Between the middle and rear posts of a hydraulic power cart runs a horizontal member, used three times per cart: 180 a year. The gap between the posts is 1,053 mm; the middle post is 40 mm square, the rear one 40 mm deep and 100 mm wide, both with a 6 mm wall and their outer faces in line. Two members carry a filter shelf on cross rails that butt against their inner sides, centred 697 and 944 mm from the middle post, with 250 N at each. On one side, a switch box weighing 300 N is welded between an upper and a lower member along most of their length. Outer faces must be flat for a side panel. Indoor use, with splashes.

The worst member carries both shelf loads and, at most, the whole switch box. At the first cross rail that makes 77 N·m from the shelf and 35 N·m from the box, 112 N·m together. A 40 mm square tube with a 6 mm wall has a modulus of about 6,500 mm³, so the stress is only 17 MPa.

A thinner tube would carry this. I keep the posts' wall so that one stock section serves and the welds join equal thicknesses. At 40 mm the member matches the middle post, and its outer face lines up with both posts, which gives the panel a flat back.

Nothing screws into it, so it has no holes. It is S235 tube, sawn square to 1,053 mm, welded in and powder coated with the frame.

The part in FreeCAD (millimetres):

```python
"""Waist rail.

Y runs rearward from the front of the cart; the middle post's rear face, where the rail starts, is at Y = 653.
"""

import FreeCAD as App
import Part
from FreeCAD import Vector

T = 2
LENGTH = 1750
WALL = 6
BAR = (40, 40, WALL)
REAR = LENGTH - 2 * T
MID_Y = 633


def rounded_bar(w, h, radius, a, b):
    """Solid bar along Y, w in Z and h in X, with its long edges rounded."""
    box = Part.makeBox(h, b - a, w, Vector(-h / 2, a, -w / 2))
    long_edges = [e for e in box.Edges if abs(e.tangentAt(e.FirstParameter).y) > 0.99]
    return box.makeFillet(radius, long_edges)


def tube(section, a, b):
    """Cold-formed hollow section along Y."""
    w, h, wall = section
    outer = rounded_bar(w, h, 2 * wall, a, b)
    inner = rounded_bar(w - 2 * wall, h - 2 * wall, wall, a, b)
    return outer.cut(inner)


result = tube(BAR, MID_Y + 20, REAR - 40)
Part.show(result)
```
